A magnet turns on the end of a motor shaft, and a sensor on a round circuit board reads its angle. This piece holds the board centred and at the right distance. Datum: the motor's rear wall, z = 0, z away from it.

- Wall: 3 mm thick, with a 20 mm hole on the axis and three M2.5 threads at radius 17 mm, at 135°, 225° and 315°.
- Rotating hub: 15 mm across, through the hole, up to z = 6.5.
- Board: 40 mm across, 1.2 mm thick, with 2.7 mm holes over the threads. Its sensor side faces the wall at z = 8.5 and carries parts; its back must stay free.
- A cover leaves 50 mm of diameter.
- The wall reaches 96 °C, and the chamber is dry and closed.
- 20,000 a year; no adjustment in assembly.

With no adjustment allowed, one moulding has to set both centre and height. PBT with 30% glass holds its size at 96 °C, takes up little moisture and insulates the board from the wall.

A short pilot, 19.9 mm across and 1.5 mm deep, centres it in the wall's hole. Its 16.9 mm opening leaves 0.95 mm round the rotating hub. At the other end the board drops into a rim 40.2 mm across, flush with the board's back, and rests at 8.5 mm on a narrow ledge and three bosses. The ledge overlaps the board by only about 0.55 mm, which keeps the sensor side free for parts.

The bosses stand over the threads, so the same three screws clamp board and carrier straight down to the wall without bending the board. The floor is 1.6 mm thick. Outside it measures 42.8 mm, well inside the cover. All walls draw along the axis, so the mould needs no slides.

CAD program (CadQuery, mm):

```python
"""Encoder carrier."""

from math import cos, radians, sin
import cadquery as cq

board_t = 1.2
centre_hole_r = 10
encoder_pcr = 17
carrier_r, carrier_h, carrier_t, carrier_pilot_l, carrier_boss_r = 21.4, 8.5, 1.6, 1.5, 2.8
encoder_board_r, encoder_hole_d = 20, 2.7


def polar(r, angle):
    return r * cos(radians(angle)), r * sin(radians(angle))


def circle_of(r, count, first=0):
    return [polar(r, first + 360 * k / count) for k in range(count)]


encoder_holes = circle_of(encoder_pcr, 4, 45)[1:]  # none at 45°, where the board's cable lead passes over its back


pilot, ledge_r, seat_r = centre_hole_r - 0.05, encoder_board_r - 0.7, encoder_board_r + 0.1
lip_z = carrier_h + board_t
part = (
    cq.Workplane("XZ")
    .polyline([(pilot - 1.5, -carrier_pilot_l), (pilot - 0.3, -carrier_pilot_l), (pilot, 0.3 - carrier_pilot_l), (pilot, 0), (carrier_r, 0), (carrier_r - 0.2, lip_z), (seat_r + 0.05, lip_z),
               (seat_r, carrier_h), (ledge_r + 0.15, carrier_h), (ledge_r, carrier_t), (pilot - 1.4, carrier_t)])
    .close()
    .revolve(360, (0, 0, 0), (0, 1, 0))
    .edges("%CIRCLE")
    .filter(lambda e: abs(e.radius() - ledge_r) < 1e-4)
    .fillet(0.8)
)

boss = cq.Solid.makeCone(carrier_boss_r + 0.15, carrier_boss_r, carrier_h - carrier_t + 0.1, pnt=cq.Vector(0, 0, carrier_t - 0.1))
hole = cq.Solid.makeCone(encoder_hole_d / 2 + 0.05, encoder_hole_d / 2 + 0.15, carrier_h)
for x, y in encoder_holes:
    part = part.union(cq.Workplane(obj=boss.translate(cq.Vector(x, y, 0))))
for x, y in encoder_holes:
    part = part.cut(cq.Workplane(obj=hole.translate(cq.Vector(x, y, 0))))

result = part
```
